This is the surface under the paper in a pen plotter. It is stuck to a painted aluminium bed with a soft adhesive film, which gives as the two expand differently with heat. It takes a pen pressing with 2 N and a leaning hand of 30 N, and must let a clerk put each A4 sheet back in the same place to within 2 mm. Measured from the middle of the writing field, the pen covers 260 mm front to rear. Two sheet clips at the rear, centred 65 mm to the far side and 98 mm to the near side, press with pads 45 to 59 mm either side of their own centres, starting 130 mm behind the middle. Their bases begin at 137 mm. A third clip presses 171 mm to the far side, with its base at 177.5 mm. All three close at 1 mm above the bed. One is needed per machine, 1,000 a year.

All three clips close 1 mm above the bed, so the mat is 1 mm thick, in acrylic, which is smooth under a pen and can be cut and engraved on one laser. The main area is 260 x 350 mm. Its far edge, at 175 mm, lies under the third clip's lip and stops 2.5 mm short of that clip's base.

At the rear the pads begin just where the 260 mm ends. Two tongues, 120 mm wide and 6 mm long, therefore run on under them and stop 1 mm before the clip bases. Without them the pads would press the paper over a 1 mm step.

Scales along the front and far edges have a tick every 2 mm and a longer one every 10 mm. They are engraved 0.3 mm deep, with 0.15 mm lines, 1 mm in from the edge.

The scales alone don't place an A4 sheet both ways. Laid with its long side across and its rear edge at 137 mm, it ends 137 - 210 = -73 mm, in front of the middle. The far scale shows that edge to 2 mm, but the front scale's ticks lie 50 mm further on. Sideways the clerk must therefore push the sheet against the third clip's base, at 177.5 mm, before closing the clips.

CAD program (CadQuery, mm):

```python
"""Writing mat. The sheet goes under the clips at the rear and the far side, which all press on the mat; the scales show where it ends."""

import cadquery as cq

MAT_LENGTH, MAT_WIDTH, MAT_THICK, MAT_CORNER = 260, 350, 1, 1
MAT_Y = -14  # the mat's middle; this and WIRE_CLIP_YS count from the middle of the bed, + to the far side
MAT_TONGUE, MAT_TONGUE_WIDE = 6, 120  # runs on under each wire clip
TICK_PITCH, TICK_MARGIN, TICK_EDGE = 2, 5, 1
TICK_SHORT, TICK_LONG, TICK_WIDE, TICK_DEEP = 3, 6, 0.15, 0.3
WIRE_CLIP_YS = (51, -112)


def tick_lengths(span):
    """(place, length) of the ticks along an edge of the mat: a long one every 10 mm."""
    steps = range(0, span - 2 * TICK_MARGIN + 1, TICK_PITCH)
    return [(span / 2 - TICK_MARGIN - s, TICK_SHORT if s % 10 else TICK_LONG) for s in steps]


FRONT_TICKS = tick_lengths(MAT_WIDTH)[1:]
SIDE_TICKS = tick_lengths(MAT_LENGTH)[:-2]

mat = (
    cq.Workplane("XY")
    .rect(MAT_LENGTH, MAT_WIDTH)
    .extrude(MAT_THICK)
    .pushPoints([(MAT_LENGTH / 2, y - MAT_Y) for y in WIRE_CLIP_YS])
    .rect(2 * MAT_TONGUE, MAT_TONGUE_WIDE)
    .extrude(MAT_THICK)
    .edges("|Z")
    .fillet(MAT_CORNER)
)

top = cq.Workplane("XY", origin=(0, 0, MAT_THICK))
for length in (TICK_SHORT, TICK_LONG):
    front = (
        top.pushPoints([(TICK_EDGE - MAT_LENGTH / 2, y) for y, each in FRONT_TICKS if each == length])
        .rect(length, TICK_WIDE, centered=(False, True))
        .extrude(-TICK_DEEP)
    )
    side = (
        top.pushPoints([(x, MAT_WIDTH / 2 - TICK_EDGE - length) for x, each in SIDE_TICKS if each == length])
        .rect(TICK_WIDE, length, centered=(True, False))
        .extrude(-TICK_DEEP)
    )
    mat = mat.cut(front).cut(side)

result = mat
```
